Two coils of different phases lie side by side in each slot of a stator, with up to 220 V between them at about 120 °C, and this part keeps them apart. It stands on the slot's centreline between the slot wedge, whose face is 25.1 mm from the motor's axis, and the liner's floor at 33.6 mm; the core is 98 mm long and the coils' ends reach 8 mm beyond it. It is slid in lengthwise beside the first coil before the second is fed in by hand, and whatever it takes is lost to the copper. Each motor has twelve, so 120,000 a year.

A plain strip would insulate the middle, but at both its edges the coils would be only a film's thickness apart. So the part is a channel: a flat web with a lip along each edge, one lapping the wedge and the other the liner's floor. The lips reach 2 mm from the slot's centreline.

It is 8.4 mm across, which leaves 0.05 at each edge for sliding in and for varnish. The material is a class F PET laminate of 0.35 mm, bought hot-creased to this section and cut to length. Creases of 0.25 inside keep the corners tight, so little room is lost to the wires.

The length is 112 mm. That carries the web 7 mm past the core at each end, through most of the 8 mm where the coils turn.

The part in FreeCAD (millimetres):

```python
"""Phase separator. A channel of film between the two coils of a slot; its lips lap the wedge and the liner's floor. z = 0 is its middle."""

import FreeCAD as App
import Part
from FreeCAD import Vector

SHEET_T = 0.5
SHEETS = 196
SLOT_SHOULDER = 24.3
SLOT_FLOOR = 34
FILM_T, CREASE_R, VARNISH = 0.35, 0.25, 0.05
SEPARATOR_LAP, SEPARATOR_END = 2, 7
WEDGE_T = 0.35
CORE_L = SHEETS * SHEET_T
SEPARATOR_L = CORE_L + 2 * SEPARATOR_END
FILM = FILM_T + VARNISH
WEDGE_AT = SLOT_SHOULDER + FILM + VARNISH
ROOM = (WEDGE_AT + WEDGE_T + VARNISH, SLOT_FLOOR - FILM - VARNISH)  # from the wedge to the liner's floor


def side(inset):
    y = inset - FILM_T / 2
    box = Part.makeBox(
        ROOM[1] - ROOM[0] - 2 * inset,
        SEPARATOR_LAP + FILM_T / 2,
        SEPARATOR_L,
        Vector(ROOM[0] + inset, y, -SEPARATOR_L / 2),
    )
    creases = [e for e in box.Edges
               if abs(e.CenterOfMass.y - y) < 1e-4 and abs(e.CenterOfMass.z) < 1e-4]
    return box.makeFillet(CREASE_R + FILM_T - inset, creases)


separator = side(0).cut(side(FILM_T))

result = separator
Part.show(result)
```
